For the menu we want a confirm key with four arrow keys close round it, splash-tight and self-returning. Measure from the confirm key's centre on the board; x down, y right.

- Five 6 x 6 mm tact switches: one at the centre, four at radius 17.25 on the axes. Plungers end 7.0 mm above the board and travel 0.3 mm at 1.6 N.
- Frame holes: 15 mm round in the centre. The arrow holes run from radius 12.5 to 22 with an R15 outer arc, 4.8 mm apart along the diagonals.
- Panel surface at 9.9 mm, protecting rim at 12.4 mm.
- Sealing edges of the frame, 1 mm wide, end at 3.2 mm: rings of radius 10 and 25, joined by four diagonal spokes. They may lift by 0.45 mm.
- 6 mm bosses at (23,-21.6), (-25,-21.6), (24,17.4), and a fourth, for a screw of the rear cover, at (-15.7,29.4).

Keep the press under 4 N from -20 to 60 °C. Quantity: 10,000 a year.

Five keys this close are best sealed together. The webs reach 1.5 mm beyond each hole, which leaves only 1.8 mm between neighbouring arrows. That is room for one sealing edge of 1 mm, not two, so the beads follow the frame's two rings and four spokes, and all but the outer ring serve the keys on both sides.

The mat is compression moulded in silicone, 40 Shore A. Its base is 61 x 52 mm and 3 mm thick, located by the first three bosses. The fourth boss begins at y = 26.4, and a base 53 mm wide would run 0.1 mm into it. At 52 mm the base ends at 26: that leaves 0.4 mm to the boss, and the outer sealing edge, which ends at 25.5, still lies on the base. The bead is 0.7 mm wide and 1 mm high. It is squeezed by 0.8 mm, and still by 0.35 mm when the frame lifts.

Keys have 0.3 mm play in their holes and end 11.3 mm above the board, below the rim. Webs 0.6 mm thick return them. A hollow 6.8 mm square clears each switch and leaves 0.2 mm above its plunger. Three shallow channels under the base let air out as a key goes down.

The model, in CadQuery:

```python
"""Navigation key mat."""

import math

import cadquery as cq

BOARD_Z = 30.5
BOARD_T = 1.6
BOARD_TOP = BOARD_Z + BOARD_T
PLAY = 0.3
SCREEN_AT = (-30, -14)
KEY_D = 15
KEY_TOP = 43.4
KEY_EDGE = 0.9
NAV_AT, NAV_IN, NAV_OUT, NAV_ARC, NAV_GAP = (SCREEN_AT[0], 67.6), 12.5, 22, 15, 4.8
NAV_R = (NAV_IN + NAV_OUT) / 2
MAT_T = 3
MAT_PLAY = 0.1
MAT_VENT = (1, 0.4)
WEB_Z = 1.2
WEB_T = 0.6
WEB_REACH = 1.5
BEAD_W, BEAD_H = 0.7, 1  # the mats' sealing beads
KEY_HOLLOW, KEY_GAP, NAV_RINGS = 6.8, 0.2, (10, 25)
PLUNGER_TOP = 7
BOARD_SCREWS = [(39.5, 7.5), (39.5, 34), (39.5, 64), (40, -36), (40, -61), (11, 4), (-7, 46), (-6, 85), (-55, 46), (-60, -74), (0, -73)]
BOSS_D = 6


def arrow_key(grow, z, height):
    """An arrow's sector, to the +x side of the middle key."""
    corner = (NAV_GAP / 2 - grow) * 2**0.5

    def side_point(centre, r):
        """Where a circle about (centre, 0) meets the sector's upper side."""
        x = (centre + corner) / 2 + math.sqrt(r**2 / 2 - ((centre - corner) / 2) ** 2)
        return x, x - corner

    xi, yi = side_point(0, NAV_IN - grow)
    xo, yo = side_point(NAV_OUT - NAV_ARC, NAV_ARC + grow)
    return (
        cq.Workplane("XY", origin=(0, 0, z))
        .moveTo(xi, -yi)
        .lineTo(xo, -yo)
        .threePointArc((NAV_OUT + grow, 0), (xo, yo))
        .lineTo(xi, yi)
        .threePointArc((NAV_IN - grow, 0), (xi, -yi))
        .close()
        .extrude(height)
        .edges("|Z")
        .fillet(1.3 + grow)
    )


def key_blocks(grow, z, height):
    """The round middle key and the four arrows about it."""
    blocks = cq.Workplane("XY", origin=(0, 0, z)).circle(KEY_D / 2 + grow).extrude(height)
    arrow = arrow_key(grow, z, height)
    for turn in (0, 90, 180, 270):
        blocks = blocks.union(arrow.rotate((0, 0, 0), (0, 0, 1), turn))
    return blocks


size, radius = (61, 52), 3  # keeps clear of the boss for the rear cover's screw
switches = [(0, 0), (NAV_R, 0), (0, NAV_R), (-NAV_R, 0), (0, -NAV_R)]

# base
mat = cq.Workplane("XY").rect(*size).extrude(MAT_T).edges("|Z").fillet(radius)
bosses = (
    cq.Workplane("XY")
    .pushPoints([(x - NAV_AT[0], y - NAV_AT[1]) for x, y in BOARD_SCREWS])
    .circle(BOSS_D / 2 + MAT_PLAY)
    .extrude(MAT_T)
)
mat = mat.cut(bosses)

# the thin webs round the keys
mat = mat.cut(key_blocks(WEB_REACH, 0, MAT_T))
mat = mat.union(key_blocks(WEB_REACH, WEB_Z, WEB_T))

# sealing beads
beads = (
    cq.Workplane("XY", origin=(0, 0, MAT_T))
    .polarArray(sum(NAV_RINGS) / 2, 45, 360, 4)
    .rect(NAV_RINGS[1] - NAV_RINGS[0], BEAD_W)
    .extrude(BEAD_H)
)
for r in NAV_RINGS:
    ring = (
        cq.Workplane("XY", origin=(0, 0, MAT_T))
        .circle(r + BEAD_W / 2)
        .circle(r - BEAD_W / 2)
        .extrude(BEAD_H)
    )
    beads = beads.union(ring)
mat = mat.union(beads)

# keys
keys = key_blocks(-PLAY, WEB_Z, KEY_TOP - BOARD_TOP - WEB_Z).faces(">Z").edges().fillet(KEY_EDGE)
mat = mat.union(keys)

# room for the switches
hollows = (
    cq.Workplane("XY")
    .pushPoints(switches)
    .rect(KEY_HOLLOW, KEY_HOLLOW)
    .extrude(PLUNGER_TOP + KEY_GAP)
    .edges("|Z")
    .fillet(0.5)
)
mat = mat.cut(hollows)

# channels let the air under the keys into the case
channels = (
    cq.Workplane("XY")
    .pushPoints([(0, -NAV_R), (0, 0), (0, NAV_R)])
    .rect(size[0], MAT_VENT[0])
    .extrude(MAT_VENT[1])
)
mat = mat.cut(channels)

result = mat
```
